This cover closes an oil-filled gear case on a robot's arm and holds the outer bearings of two countershafts. Datum: main shaft axis and joint face; places are y/z in mm.

- The case's rim follows a belt round four circles: 0/0 radius 132, 205/−12 radius 52, 176.4/60 radius 92, 86.2/95.7 radius 108.
- Ten M8: −111.5/52, −118.8/−31.8, −70.5/−100.8, 21.4/−121.1, 219.7/−52.4, 247.3/−19.5, 256.5/81.5, 217.9/131.9, 86.2/194.7, 16.1/165.7. Two 10 mm pins: a diamond pin at −100.8/−70.5, a round one at 241.8/111.1.
- Countershafts at 86.2/95.7 and 176.4/60. Their bearings, 15 mm long, start 8 mm beyond the joint, with 0.5 mm shims behind, in steel liners 56 mm outside and 15 long. Load: up to 15 kN.
- A 164 mm wheel on the first countershaft stands 5 mm out of the case.
- A 45 mm sleeve turns on the main axis and ends 62 mm out; its seal is 62 × 8 mm.
- M20 × 1.5 oil filler and drain.
- The joint is bedded in flange sealant.
- 1,500 a year.

At 1,500 a year a metal mould pays, so the cover is gravity die cast in A356 and milled on both sides. The alloy also saves weight on a moving arm.

The worst bearing presses its seat with 15,000 / (56 × 15) = 18 MPa, which aluminium stands. Each seat is 15.5 mm deep, for bearing and shim, in a boss of 72 mm that leaves 8 mm of wall.

The cover is 57 mm deep, so the sleeve passes its seal and ends 5 mm outside. The back is 12 mm thick. The rim is 28 mm wide, and the screws' heads sink 45 mm into it, so short M8 screws clamp just 12 mm of metal. A shallow round recess, 9 mm deep, clears the wheel.

The two reamed pin holes set the bearings in line with those in the case. The filler is high and the drain low, each in a boss of its own.

CAD program (build123d, mm):

```python
"""Gear cover. The main shaft's axis is x; the joint face lies at x = -335, and the cover's back at x = -392."""

import math
from functools import cache
from typing import NamedTuple
from build123d import *

SHOULDER = (320, 780)
ELBOW_OFFSET = 200
LEAD_IN = 0.8
EDGE_BREAK = 0.3  # turned or brushed off the cut edges that a hand meets, where a piece is too large to be tumbled
EDGE_ROUND = 0.2  # the radius that the brush leaves where a cut runs out on a slant
PITCH = {3: 0.5, 4: 0.7, 5: 0.8, 6: 1, 8: 1.25, 10: 1.5, 12: 1.75, 16: 2, 20: 1.5, 27: 2}
CLEARANCE = {3: 3.4, 4: 4.5, 5: 5.5, 6: 6.6, 8: 9, 10: 11, 12: 13.5, 16: 17.5}
CAP_HEAD = {3: (5.5, 2.5), 4: (7, 3), 5: (8.5, 4), 6: (10, 5), 8: (13, 6), 10: (16, 8), 12: (18, 10), 16: (24, 14)}  # ISO 4762
DOWEL = (10, 20)  # ISO 2338
DOWEL_HOLE = 12  # its depth; a diamond pin fills both holes, so that their floors shut it in
DECK_WASHER = (13, 20, 2)


class Holes(NamedTuple):
    """Like holes; each place is a mouth with z pointing out of the metal. end: cone, flat or through."""

    places: tuple
    d: float
    depth: float
    end: str = "through"
    thread: float = 0
    reamed: bool = False

    def moved(self, by):
        return self._replace(places=tuple(by * p for p in self.places))

    def from_below(self):
        return self._replace(places=tuple(p * Pos(0, 0, -self.depth) * Rot(180, 0, 0) for p in self.places))


class Bolts(NamedTuple):
    """Like screws; each place lies in the joint face with z toward the head. wall: tapped right through so much."""

    places: tuple
    m: int
    length: float
    grip: float
    wall: float = 0
    button: bool = False
    washer: tuple = ()

    def moved(self, by):
        return self._replace(places=tuple(by * p for p in self.places))

    def heads(self, above=0):
        return tuple(p * Pos(0, 0, self.grip + above) for p in self.places)

    def packing(self):
        return self.washer[2] if self.washer else 0

    def tapped(self):
        return tapped(self.places, self.m, self.wall or math.ceil(self.length - self.grip - self.packing() + 1.5 * PITCH[self.m]), bool(self.wall))

    def clear(self):
        return Holes(self.heads(), CLEARANCE[self.m], self.grip)

    def sunk(self, depth, d=0):
        return Holes(self.heads(depth), d or CAP_HEAD[self.m][0] + 2, depth, "flat")


class Seat(NamedTuple):
    """A machined stepped bore: (diameter, depth) from its mouth inward."""

    place: Location
    steps: tuple
    through: bool = True


def tapped(places, m, length, through=False):
    return Holes(tuple(places), m, length if through else length + math.ceil(3 * PITCH[m]), "through" if through else "cone", length)


def doweled(places, side=1):
    """Reamed holes under (1) or over (-1) the joint face in which the dowels stand."""
    return Holes(tuple(p * Rot(0 if side > 0 else 180, 0, 0) for p in places), DOWEL[0], DOWEL_HOLE, "cone", reamed=True)


def spot(axis, level, at=(0, 0)):
    return {"x": (level, *at), "y": (at[0], level, at[1]), "z": (*at, level)}[axis[-1]]


def facing(axis, level, at=(0, 0), turn=0):
    """A place at that level whose z points along "+x", "-y" and so on; at holds the other two coordinates."""
    across = (0, 1, 0) if axis[-1] == "x" else (1, 0, 0)
    return Location(Plane(spot(axis, level, at), across, spot(axis, -1 if axis[0] == "-" else 1))) * Rot(0, 0, turn)


def spots(axis, level, points):
    return tuple(facing(axis, level, p) for p in points)


def polar(r, angle, about=(0, 0)):
    return about[0] + r * math.cos(math.radians(angle)), about[1] + r * math.sin(math.radians(angle))


def ring(r, angles, about=(0, 0), start=0):
    angles = [start + 360 * k / angles for k in range(angles)] if isinstance(angles, int) else angles
    return [polar(r, a, about) for a in angles]


def bearing_of(a, b):
    return math.degrees(math.atan2(b[1] - a[1], b[0] - a[0]))


def grown(circles, by):
    return [(u, v, r + by) for u, v, r in circles]


def tangent(a, b):
    """The direction in which two circles touch the belt that runs anticlockwise from one to the other."""
    return bearing_of(a, b) - math.degrees(math.acos((a[2] - b[2]) / math.dist(a[:2], b[:2])))


class Motor(NamedTuple):
    side: float
    length: float
    cap: float
    pilot: float
    circle: float
    screw: int
    flange: float
    shaft: float
    nose: float
    sockets: tuple  # their mouths: power and feedback
    kw: float
    top_rpm: float
    rated: float
    peak: float  # at the drive's current limit, which in axes 4 and 5 is set for the spur teeth
    kg: float

    def bolts(self):
        return Bolts(spots("+z", 0, ring(self.circle / 2, 4, start=45)), self.screw, 40 if self.screw > 8 else 25, self.flange)

    def seat(self, place, through, *neck):
        steps = ((self.pilot, 6), (self.shaft + (38 if self.screw > 8 else 8), through))
        return Seat(place, steps + neck)


MAIN_MOTOR = Motor(180, 270, 60, 130, 200, 12, 20, 32, 40, spots("+x", 93, ((22, 240), (-22, 240))), 5, 4000, 24, 75, 24)


class Reducer(NamedTuple):
    flange_d: float
    body_d: float
    front: float
    back: float
    out_d: float
    out: float
    spigot: float
    bore: float
    case_bolts: Bolts
    out_bolts: Bolts
    dowel: tuple
    motor: Motor
    motor_face: float
    ratio: float
    kg: float

    def dowels(self):
        return spots("+z", self.out, [self.dowel])


DECK_RING = 180
DECK_BOLTS, CHEEK_BOLTS, SUNK_BOLTS = (Bolts(spots("+z", 130, ring(DECK_RING, angles)), 12, length, grip, washer=DECK_WASHER)
                                       for angles, length, grip in (((29, 40, 51, 62, 135, *range(198, 343, 18)), 80, 56), ((168.5, 178.5), 80, 56), ((81, 113), 65, 40)))
SWING_GEAR = Reducer(520, 440, 122, 10, 404, 130, 160, 120, Bolts(spots("+z", 0, ring(240, 12, start=15)), 16, 60, 35),
                     DECK_BOLTS, (DECK_RING, 0), MAIN_MOTOR, 192, 191.35, 100)
BASE_TOP = 200
ELBOW = (0, -ELBOW_OFFSET)  # axis 3 in the arm housing, whose origin lies on axis 4
PINION_TEETH = 17
STAGES = ((2.5, 86), (2, 80), (1.25, 107))  # module and the wheel's teeth, from the output back to the motor
CENTRES = [m * (z + PINION_TEETH) / 2 for m, z in STAGES]
CASE_DEPTH = 73
SLEEVE = (45, 39, 112)  # outside, bore, length
SMALL_BEARING = (25, 47, 15)  # 32005
SLEEVE_SEAL = (45, 62, 8)
LINER = 56  # in aluminium, the countershafts' cups sit in plain steel liners
SHIM = 0.5  # DIN 988, chosen by measure to set each pair of taper bearings


def shaft_seats(case, centres, d=LINER, cover=False):
    """The seats of the countershafts' liners or cups, in the case's floor or in its cover."""
    deep, mouth = (SMALL_BEARING[2] + SHIM, Pos(0, 0, CASE_DEPTH) * Rot(180, 0, 0)) if cover else (SMALL_BEARING[2], Pos())
    return [Seat(case * Pos(*centre) * mouth, ((d, deep), (40, deep + 1.5)), False) for centre in centres[:2]]


DECK = BASE_TOP + SWING_GEAR.out
ROLL_FLOOR = -270
CASE_JOINT, ROLL_CEILING = -335, ROLL_FLOOR - CASE_DEPTH
COVER_BACK = -392
LINER_BOSS = 72
MOTOR_4_AT = (205, -12)
SLOW_AT = polar(CENTRES[0], 48)
SPAN = math.dist(SLOW_AT, MOTOR_4_AT)
FAST_AT = polar(CENTRES[1], bearing_of(SLOW_AT, MOTOR_4_AT) + math.degrees(math.acos((CENTRES[1] ** 2 + SPAN**2 - CENTRES[2] ** 2) / (2 * CENTRES[1] * SPAN))), SLOW_AT)
GEAR_CASE = ((0, 0, 132), (*MOTOR_4_AT, 52), (*FAST_AT, 92), (*SLOW_AT, 108))
CASE_BOLTS = Bolts(spots("-x", CASE_JOINT, [p for (u, v, r), angles in zip(GEAR_CASE, ((155, 195, 235, 280), (290, 350), (15, 60), (90, 135))) for p in ring(r - 9, angles, (u, v))]), 8, 25, 12)
CASE_DOWELS = spots("-x", CASE_JOINT, [polar(123, 215), polar(83, 38, FAST_AT)])
RIGHT_TOP = -232
OIL_WAYS = ring(125, (215, 285))  # down through the carrier of axis 1
PLUGS = {
    "frame": spots("+y", 90, ring(141, (90, 270), SHOULDER)) + spots("+z", DECK + 58, OIL_WAYS),
    "arm housing": spots("+y", 22, ring(122, (0, 180), ELBOW)),
    "gear cover": spots("-x", COVER_BACK, [(-30, -75), (70, 160)]),
    "wrist gear cover": spots("-y", RIGHT_TOP, [(-72, -28), (-272, 0)]),
}
PLUG = (20, 14, 25, 4)  # DIN 908 M20 x 1.5: thread, length, collar, its height
CUT = Mode.SUBTRACT


def plane(axis, level):
    return {"x": Plane.YZ.offset(level), "y": Plane.XZ.offset(-level), "z": Plane.XY.offset(level)}[axis]


def outline(points):
    """A face inside corners (u, v), or (u, v, radius) where they are rounded."""
    stops = []
    for k, (u, v, *radius) in enumerate(points):
        here = Vector(u, v)
        back, on = ((Vector(*points[i % len(points)][:2]) - here).normalized() for i in (k - 1, k + 1))
        if radius and radius[0]:
            half = math.acos(back.dot(on)) / 2
            leg = radius[0] / math.tan(half)
            stops.append((here + back * leg, here + (back + on).normalized() * radius[0] * (1 / math.sin(half) - 1), here + on * leg))
        else:
            stops.append((here,))
    edges = []
    for stop, following in zip(stops, stops[1:] + stops[:1]):
        if len(stop) == 3:
            edges.append(Edge.make_three_point_arc(*stop))
        if (following[0] - stop[-1]).length > 1e-6:
            edges.append(Edge.make_line(stop[-1], following[0]))
    return Face(Wire(edges))


def belt(circles):
    """The face inside a belt round circles (u, v, radius), listed anticlockwise."""
    edges = []
    for before, here, after in zip([circles[-1], *circles[:-1]], circles, [*circles[1:], circles[0]]):
        a, b = tangent(before, here), tangent(here, after)
        edges.append(Edge.make_three_point_arc(*ring(here[2], (a, a + (b - a) % 360 / 2, b), here)))
        edges.append(Edge.make_line(polar(here[2], b, here), polar(after[2], b, after)))
    return Face(Wire(edges))


def blend(axis, sections, mode=Mode.ADD, ruled=True, edge=0):
    """Lofts through (level, sketch); edge rounds the creases at all levels but the first."""
    with BuildPart() as shape:
        loft([plane(axis, level) * face for level, face in sections], ruled=ruled)
        if edge:
            k = "xyz".index(axis)
            fillet([e for e in shape.edges() if any(abs(tuple(e @ 0.5)[k] - level) < 1e-3 for level, face in sections[1:])], edge)
    return add(shape.part, mode=mode)


def turned(axis, profile, at=(0, 0), mode=Mode.ADD):
    """Revolves (radius, level) about an axis."""
    origin, along = spot(axis, 0, at), Vector(spot(axis, 1))
    across = Vector(0, 0, -1) if axis != "z" else Vector(-1, 0, 0)
    return revolve(Plane(origin, across, across.cross(along)) * outline(profile), Axis(origin, along), mode=mode)


def section(outside, inside=None):
    return [*outside, *(inside[::-1] if inside else [(0, outside[-1][1]), (0, outside[0][1])])]


def cutter(profile):
    return Solid.revolve(Plane.XZ * outline(profile), 360, Axis.Z)


def drill(*sets):
    tools = []
    for h in sets:
        r = (h.d - PITCH[h.d] if h.thread and h.thread < h.depth else h.d) / 2
        wall = [(h.d / 2, 0), (h.d / 2, -h.thread), (r, -h.thread)] if r < h.d / 2 else [(r, 0)]
        tool = cutter([(0, 0), *wall, (r, -h.depth), (0, -h.depth - (0.6 * r if h.end == "cone" else 0))])
        tools += [tool.moved(p) for p in h.places]
    add(tools, mode=CUT)


def bore(*seats):
    for place, steps, through in seats:
        wall = [(d / 2, -z) for (d, depth), above in zip(steps, (LEAD_IN, *(s[1] for s in steps))) for z in (above, depth)]
        add(cutter([(0, 0), (steps[0][0] / 2 + LEAD_IN, 0), *wall, (0, -steps[-1][1])]).moved(place), mode=CUT)


def break_rim(body, axis, level):
    """Breaks the outer edge of the flat face at that level."""
    flats = [f for f in body.faces().filter_by(plane(axis, level)) if abs(tuple(f.center())["xyz".index(axis)] - level) < 1e-3]
    chamfer(max(flats, key=lambda f: f.area).outer_wire().edges(), EDGE_BREAK)


def screw_pockets(body, sunk, *holes):
    """Sinks the pockets for a cover's screws, rounds their mouths, and drills its other holes."""
    drill(sunk)
    fillet(body.edges(Select.NEW), EDGE_ROUND)
    drill(*holes)


def bosses(places, d, length):
    """Drafted bosses whose tops lie at the places."""
    add([cutter([(0, 0), (d / 2, 0), (d / 2 + length * 0.04, -length), (0, -length)]).moved(p) for p in places])


ROLL_CASE = facing("-x", ROLL_FLOOR)
ROLL_SHAFTS = [(y, -z) for y, z in (SLOW_AT, FAST_AT, MOTOR_4_AT)]
GEAR_COVER_SEATS = [*shaft_seats(ROLL_CASE, ROLL_SHAFTS, cover=True), Seat(facing("-x", COVER_BACK), (SLEEVE_SEAL[1:], (SLEEVE[0] + 5, 20)))]
GEAR_COVER_PORTS = tapped(PLUGS["gear cover"], PLUG[0], 20, True)
GEAR_COVER_HOLES = [CASE_BOLTS.sunk(CASE_JOINT - COVER_BACK - CASE_BOLTS.grip, 24), CASE_BOLTS.clear(), doweled(CASE_DOWELS, -1), GEAR_COVER_PORTS]


@cache
def gear_cover_casting():
    with BuildPart() as cover:
        blend("x", [(CASE_JOINT, belt(GEAR_CASE)), (COVER_BACK, belt(grown(GEAR_CASE, -4)))], edge=14)
        blend("x", [(CASE_JOINT, belt(grown(GEAR_CASE, -28))), (COVER_BACK + 12, belt(grown(GEAR_CASE, -31)))], CUT, edge=6)
        turned("x", section([(86, CASE_JOINT), (85, ROLL_CEILING - 1)]), SLOW_AT, CUT)  # room for the middle wheel
        bosses(spots("+x", ROLL_CEILING, (SLOW_AT, FAST_AT)), LINER_BOSS, 40)
        bosses(spots("+x", COVER_BACK + 20, [(0, 0)]), 84, 10)
        bosses([p * Pos(0, 0, -GEAR_COVER_PORTS.depth) * Rot(180, 0, 0) for p in PLUGS["gear cover"]], 34, 10)
    return cover.part


with BuildPart() as cover:
    add(gear_cover_casting())
    break_rim(cover, "x", CASE_JOINT)
    bore(*GEAR_COVER_SEATS)
    screw_pockets(cover, *GEAR_COVER_HOLES)

result = cover.part
```
